The neck of a humanoid robot nods ±20° and carries the drive that turns the head. Design the post; we need 2 a year, for dry rooms.

Datum: the nodding axis (x); y to the rear, z up.
- Pivot: a 7.9 mm steel pin between cheeks 28.4 mm apart. The pin must turn with the post, because a sensor reads its end.
- A screw drive pushes and pulls vertically with up to 335 N, through an eye 14 mm wide on a 5 mm pin at y = 78, z = −16.
- Top: a bearing cap on the plane z = 235, 60 mm wide and 68 deep, centred at y = 12. Screws of 2.9 mm at x = ±20, y = −9 and 29.
- Below the cap a standard servo (40.4 × 20, ear holes 49.5 × 10), its output at y = 23.25, its ears resting at z = 195.6, its long end forward.
- The post passes a 38 mm opening in the head's sloping underside, from about z = 86 at the front to 105 at the rear.
- The head's leads run up inside.

Pivot, lever, cable duct and gearbox case have to be one stiff piece. Sintering in PA12 powder makes such a hollow, branched shape without supports or a joint.

The column is 28 mm in diameter, which leaves 5 mm all round in the opening and 0.4 mm between the cheeks. A 16 mm bore takes the leads; they enter through a slot at the rear, above the pivot. The pivot bore is reamed to 8 mm, and a 3 mm cross hole takes a spring pin that locks the steel pin to the post.

The lever takes the drive's force. Where it leaves the column it is 14 mm wide and 20 high: 335 N × 64 mm / 933 mm³ = 23 MPa, against a yield of 42. It ends in a fork with a 14.4 mm gap and 5.8 mm cheeks.

At z = 138 the column flares into a case with 2 mm walls that follows the cap's outline. A shelf inside holds the servo's ears, and four bosses take the cap's screws.

The case's floor is 5 mm thick, from z = 163 to 168, because the drive's moment passes through it. With the head held at its top, z = 307, the drive's 335 N × 78 mm = 26 N·m leaves 12 N·m at the floor, between the flare and the walls. Over about 20 mm from the front wall to the side walls that is 600 N, so at each side 300 N crosses a gap of 6 mm on about 20 mm of floor. A floor as thin as the walls, 2 mm, would see 300 N × 3 mm / 13.3 mm³ = 68 MPa, above the yield of 42. At 5 mm it is 300 N × 3 mm / 83.3 mm³ = 11 MPa, and 22 MPa if the thin walls let the floor's edge tilt.

The part in FreeCAD (millimetres):

```python
"""Neck post."""

import math

import FreeCAD as App
import Part
from FreeCAD import Vector

X, Y, Z, O = Vector(1, 0, 0), Vector(0, 1, 0), Vector(0, 0, 1), Vector(0, 0, 0)
FAR = 400  # a cut that runs right through
ROLL_Z = 1134
NECK_Z = 1478
RUN = 0.4  # play of a printed running fit, on the diameter or across a fork
LEAD_IN = 0.5
PILOT = {2.2: 1.8, 2.9: 2.3, 3.5: 2.8, 4.2: 3.3}  # thread-forming screws in nylon
PIN_D = 5
EYE_W = 14
EYE_R = 8
CHEEK = 5.8
CLEVIS_W = EYE_W + RUN + 2 * CHEEK
SERVO_LONG, SERVO_WIDE = 40.4, 20
SERVO_PITCH, SERVO_ACROSS = 49.5, 10
SERVO_AXIS, SERVO_HORN = 10.1, 15.4


def both(v):
    return (-v, v)


def block(xs, ys, zs):
    """A box between the given limits."""
    return Part.makeBox(xs[1] - xs[0], ys[1] - ys[0], zs[1] - zs[0], Vector(xs[0], ys[0], zs[0]))


def rounds(d, way, span, spot=O):
    """A cylinder at the spot; span is measured from the spot along way."""
    return Part.makeCylinder(d / 2, max(span) - min(span), spot + way * min(span), way)


def seat(d, way, span):
    """A bore from span[0] to its mouth at span[1], with a lead-in."""
    a, b = span
    mouth = Part.makeCone(d / 2, d / 2 + LEAD_IN, LEAD_IN, way * (b - LEAD_IN), way)
    return rounds(d, way, (a, b - LEAD_IN)).fuse(mouth)


def outline(corners):
    """A polygon face from (point, radius) corners; a radius above 0 rounds that corner."""
    bends = []
    for i, (at, r) in enumerate(corners):
        a = (corners[i - 1][0] - at).normalize()
        b = (corners[(i + 1) % len(corners)][0] - at).normalize()
        half = a.getAngle(b) / 2
        back = r / math.tan(half)
        middle = at + (a + b).normalize() * (r / math.sin(half) - r)
        bends.append((at + a * back, middle, at + b * back, r))
    edges = []
    for i, (start, middle, end, r) in enumerate(bends):
        edges.append(Part.makeLine(bends[i - 1][2], start))
        if r > 0:
            edges.append(Part.Arc(start, middle, end).toShape())
    return Part.Face(Part.Wire(edges))


def prism(axis, points, span):
    """An outline extruded over span along "x" (points are y, z), "y" (x, z) or "z" (x, y)."""
    low, high = min(span), max(span)
    across, up, way = {"x": (Y, Z, X), "y": (X, Z, Y), "z": (X, Y, Z)}[axis]
    corners = [(across * p[0] + up * p[1] + way * low, p[2] if len(p) > 2 else 0) for p in points]
    return outline(corners).extrude(way * (high - low))


def box_outline(us, vs, r):
    return [(us[0], vs[0], r), (us[1], vs[0], r), (us[1], vs[1], r), (us[0], vs[1], r)]


def spline(points, start, end):
    """A cubic spline through the points, one unit of parameter apart, with the given end derivatives."""
    inner = list(points)
    for _ in range(60):
        inner[0] = (points[0] * 3 + start - inner[1]) * 0.5
        for k in range(1, len(points) - 1):
            inner[k] = (points[k] * 6 - inner[k - 1] - inner[k + 1]) * 0.25
        inner[-1] = (points[-1] * 3 - end - inner[-2]) * 0.5
    poles = [points[0], points[0] + start * (1 / 3), *inner[1:-1], points[-1] - end * (1 / 3), points[-1]]
    mults = [4] + [1] * (len(points) - 2) + [4]
    knots = [float(k) for k in range(len(points))]
    curve = Part.BSplineCurve()
    curve.buildFromPolesMultsKnots(poles, mults, knots, False, 3)
    return curve.toShape()


def section(half, high, mid, z, power):
    """A superellipse face at height z, its middle at y = mid."""
    edges = []
    for side in (1, -1):
        fine = []
        for k in range(401):
            t = k * math.pi / 400
            c = math.cos(t)
            rise = abs(math.sin(t)) ** (2 / power) if 0 < k < 400 else 0
            fine.append(Vector(side * half * math.copysign(abs(c) ** (2 / power), c), mid + side * high * rise, z))
        run = [0]
        for a, b in zip(fine, fine[1:]):
            run.append(run[-1] + (b - a).Length)
        points = [fine[0]]
        for k in range(1, 12):
            s = run[-1] * k / 12
            i = max(j for j in range(400) if run[j] <= s)
            points.append(fine[i] + (fine[i + 1] - fine[i]) * ((s - run[i]) / (run[i + 1] - run[i])))
        points.append(fine[-1])
        way = Y * (side * run[-1] / 12)
        edges.append(spline(points, way, way * -1))
    return Part.Face(Part.Wire(edges))


SPUR_M, PINION_TEETH, SPUR_TEETH, SPUR_W = 1.5, 11, 20, 10
SPUR_CD = SPUR_M * (PINION_TEETH + SPUR_TEETH) / 2
PINION_HUB = 12  # from the horn to the teeth


def clevis(at, foot, spread=12):
    """Two cheeks round a pin along x at "at", standing on the face that lies at the vector foot from it."""
    side = X.cross(Vector(foot).normalize())
    corners = [at - side * EYE_R, at + foot - side * spread, at + foot + side * spread, at + side * EYE_R]
    parts = []
    for s in both(1):
        span = (s * (EYE_W + RUN) / 2, s * CLEVIS_W / 2)
        parts.append(prism("x", [(p.y, p.z) for p in corners], span))
        parts.append(rounds(2 * EYE_R, X, span, at))
    return parts


PIVOT_D = 8
CROSS_PIN = 3
CROSS_PIN_L = 20
GEAR_CASE = (60, 68, 12)  # the case under the cap: width, depth, and how far its middle lies behind the column's axis
CAP_SCREWS = [Vector(x, y, 0) for x in both(20) for y in (-9, 29)]


def gear_case_outline(z, less=0):
    w, d, y = GEAR_CASE
    return section(w / 2 - less, d / 2 - less, y, z, 2.6)


def gear_case_fill(face, shelf):
    """What stays standing in the room: the servo's shelf and the bosses of the cap."""
    parts = [block(both(SERVO_WIDE / 2 + 1.5), (SPUR_CD - FAR / 4, SPUR_CD + FAR / 4), (shelf - 10, shelf))]
    for p in CAP_SCREWS:
        s = math.copysign(1, p.x)
        points = [(p.x - 4 * s, p.y - 4, 3.5), (p.x + 20 * s, p.y - 4), (p.x + 20 * s, p.y + 4), (p.x - 4 * s, p.y + 4, 3.5)]
        parts.append(prism("z", points, (face - 14, face + 2)))
    return parts


def gear_case_holes(face, shelf):
    """The window for the servo's case, the pilots for its ear screws and those for the cap."""
    front, back = SPUR_CD + SERVO_AXIS - SERVO_LONG, SPUR_CD + SERVO_AXIS
    deep = (shelf - 11, shelf)
    parts = [block(both(SERVO_WIDE / 2 + 0.3), (front - 0.3, back + 0.3), deep)]
    for y in both(SERVO_PITCH / 2):
        for x in both(SERVO_ACROSS / 2):
            parts.append(rounds(PILOT[2.9], Z, (-9, 0), Vector(x, (front + back) / 2 + y, shelf)))
    # it goes in bottom first, and its lead passes through a notch
    parts.append(block(both(2.2), (front - 2.5, back + 2.5), deep))
    for p in CAP_SCREWS:
        parts.append(rounds(PILOT[2.9], Z, (face - 12, face), p))
    return parts


NECK = NECK_Z - ROLL_Z
NECK_D = 28
NECK_BORE = 16
NECK_LEVER = Vector(0, 78, 328)
NECK_FACE, NECK_FLARE = 235, (138, 166)
CASE_LOW = 163  # the underside of the case's floor, which is 5 mm thick: it carries the drive's moment

lever, r = NECK_LEVER - Z * NECK, NECK_D / 2
flare = NECK_FLARE[1] - NECK_FLARE[0]
shelf = NECK_FACE - (2 + SPUR_W + PINION_HUB + SERVO_HORN)

room = gear_case_outline(NECK_FLARE[1] + 2, 2).extrude(Z * (NECK_FACE - NECK_FLARE[1]))
for part in gear_case_fill(NECK_FACE, shelf):
    room = room.cut(part)

post = rounds(NECK_D, Z, (0, NECK_FLARE[1]))
solids = [
    prism("x", box_outline(both(r + 1), (-r - 1, r + 1), r), both(r)),
    gear_case_outline(CASE_LOW).extrude(Z * (NECK_FACE - CASE_LOW)),
    Part.makeCone(r, 21, flare, Z * NECK_FLARE[0]),
    prism("x", [(0, -12), (0, 10), (lever.y - 20, lever.z + 16), (lever.y - 20, lever.z + 2)], both(7)),
    prism("x", box_outline((lever.y - 23, lever.y - 14), (lever.z + 2, lever.z + 17), 2), both(CLEVIS_W / 2)),
]
solids += clevis(lever, Vector(0, -16, 9), 6)
for part in solids:
    post = post.fuse(part).removeSplitter()

bore = rounds(NECK_BORE, Z, (18, NECK_FLARE[0]))
bore = bore.fuse(Part.makeCone(NECK_BORE / 2, 18, flare, Z * NECK_FLARE[0]))
bore = bore.fuse(rounds(36, Z, (NECK_FLARE[1], NECK_FLARE[1] + 3)))

cuts = [
    rounds(PIN_D, X, both(CLEVIS_W / 2), lever),
    room,
    bore,
    prism("y", box_outline(both(5), (18, 46), 4.9), (0, FAR)),  # the head's leads go in here
]
cuts += gear_case_holes(NECK_FACE, shelf)
cuts.append(seat(PIVOT_D, X, (-r, r)))
cuts.append(rounds(CROSS_PIN, Y, (-NECK_D, CROSS_PIN_L + PIVOT_D)))  # deep enough to drive the cross pin clear
for part in cuts:
    post = post.cut(part)

result = post.removeSplitter()
Part.show(result)
```
